This is the middle piece of every row in a wet-running flat-top conveyor belt. It is 152.4 mm wide and 8.7 mm thick, with a flat, closed top. Measure x forward from the rear hinge line and y from the right-hand seam. The hinge lines lie at x 0 and 19.05, at mid-thickness, on 4.6 mm rods; that pitch must hold under pull. Neighbouring rows have eyes 4 mm wide and 4.35 mm in radius, centred at y 4.23 at the rear and y 0 at the front, then every 8.467 mm. Sprocket teeth, 3.5 mm wide and 6 mm long, come up behind the front eyes at multiples of 25.4 mm. Hinges bend 21.2° down and 36° up. Peak pull is 4,572 N. Going forward, a tooth pushes a rear eye with up to 762 N; in reverse it presses 110 N on the piece. We need 500,000 a year.

Half a million a year with two rows of narrow gaps means injection moulding. I use acetal, which is strong and slides well in the wet. The pull comes to 4,572/18 = 254 N an eye, or 17 MPa across its two 1.95 mm walls. A driven eye sees 762/(3.5 × 4.6) = 47 MPa between tooth and rod.

Gaps are 4.47 mm wide at the top and widen downward with 1° of draft, so one core forms them all. The 4.8 mm bores are drawn by side slides. They lie 18.85 mm apart, because 0.2 mm of rod play adds the rest of the pitch.

The front gaps run on under a 2.2 mm deck to a cross spine, which leaves each tooth 6.6 mm. Up to the hinge line, the spine's drive face is an arc about the rear hinge, for reverse. Deck lips curve over the neighbours' eyes to close the top, and still allow about 57° of upward bend. Seam edges have 0.25 mm chamfers, to ease goods across.

CAD program (CadQuery, mm):

```python
"""Centre module."""

from math import radians, sqrt, tan
import cadquery as cq

PITCH = 19.05
THICK = 8.7
AXIS = THICK / 2
SHORT = 76.2
LONG = 2 * SHORT
SEAM_CHAMFER = 0.25
EDGE_BEVEL, EDGE_DROP, EDGE_CHAMFER = 1.5, 0.25, 0.4
DRAFT = 1
STEP = SHORT / 9
EYE = 4
GAP = STEP - EYE
FIRST_EYE = 2  # steps from the belt's edge
RECESS_R = AXIS + 0.25
LIP = 2.7  # from the hinge axis to the deck's edge
RELIEF = 5.3  # the wall under the lip stands back from the eye
DECK = 2.2
CEILING = THICK - DECK
ROOT_R = 1.2  # at the root of an eye
ROD_D = 4.6
PLAY = 0.2
BORE = ROD_D + PLAY
BORE_SPAN = PITCH - PLAY
DRIVE_FACE_R, DRIVE_R = 8.1, 0.5


def eye_gap(width, drive=False):
    """Room for an eye of the next row and its play, open toward -x; the deck's lip reaches over it.
    In a drive gap a tooth pushes that eye like a chain's roller or, in reverse, an arc about the other hinge."""
    lip = (LIP, AXIS + sqrt(RECESS_R**2 - (LIP - PLAY)**2))
    ledge = (PLAY + sqrt(RECESS_R**2 - (CEILING - AXIS)**2), CEILING)
    profile = cq.Workplane("XZ", origin=(0, width, 0))
    if drive:
        wall, foot = PITCH - DRIVE_FACE_R, (PITCH - sqrt(DRIVE_FACE_R**2 - AXIS**2), 0)
        profile = profile.moveTo(*foot).radiusArc((wall, AXIS), DRIVE_FACE_R).lineTo(wall, CEILING)
    else:
        foot = (RELIEF + CEILING * tan(radians(DRAFT)), 0)
        profile = profile.moveTo(*foot).lineTo(RELIEF, CEILING)
    gap = (
        profile.lineTo(*ledge)
        .radiusArc(lip, -RECESS_R)
        .lineTo(LIP, THICK)
        .lineTo(-RECESS_R, THICK)
        .lineTo(-RELIEF, 0)
        .close()
        .extrude(2 * width)
    )
    # The sides are drafted: the gap widens downward
    top = width / 2
    bottom = top + THICK * tan(radians(DRAFT))
    sides = (
        cq.Workplane("YZ", origin=(-PITCH, 0, 0))
        .polyline([(-bottom, 0), (bottom, 0), (top, THICK), (-top, THICK)])
        .close()
        .extrude(2 * PITCH)
    )
    gap = gap.intersect(sides)
    corners = gap.edges("not #Z").filter(lambda e: e.Center().x > RELIEF)
    return corners.fillet(DRIVE_R if drive else ROOT_R)


def eye_gaps(length, edge):
    """All gaps of a module, with the wide one behind an edge knuckle; a seam halves a rear eye and its drive gap."""
    plain = eye_gap(GAP)
    drive = eye_gap(GAP, drive=True).rotate((0, 0, 0), (0, 0, 1), 180)
    steps = range(FIRST_EYE if edge else 0, round(length / STEP) + 1)
    gaps = cq.Workplane()
    for i in steps:
        gaps.add(drive.translate((PITCH, i * STEP, 0)))
    for i in steps[:-1]:
        gaps.add(plain.translate((0, (i + 0.5) * STEP, 0)))
    if edge:
        gaps.add(eye_gap(2 * FIRST_EYE * STEP - EYE))
    return gaps


length = LONG
edge = False

body = (
    cq.Workplane("XZ")
    .center(PITCH / 2, AXIS)
    .slot2D(PITCH + THICK, THICK)
    .rarray(BORE_SPAN, 1, 2, 1)
    .circle(BORE / 2)
    .extrude(-length)
)
if edge:
    rim = body.faces("<Y").val().outerWire().Edges()
    body = body.newObject(rim).chamfer(EDGE_CHAMFER)

# Bevels let containers slide over the seams and the belt's edge
run, drop = (EDGE_BEVEL, EDGE_DROP) if edge else (SEAM_CHAMFER, SEAM_CHAMFER)
bevels = (
    cq.Workplane("YZ", origin=(-AXIS, 0, 0))
    .polyline([(0, THICK), (0, THICK - drop), (run, THICK)])
    .close()
    .polyline([(length, THICK), (length - SEAM_CHAMFER, THICK), (length, THICK - SEAM_CHAMFER)])
    .close()
    .extrude(PITCH + THICK)
)

result = body.cut(bevels).cut(eye_gaps(length, edge))
```
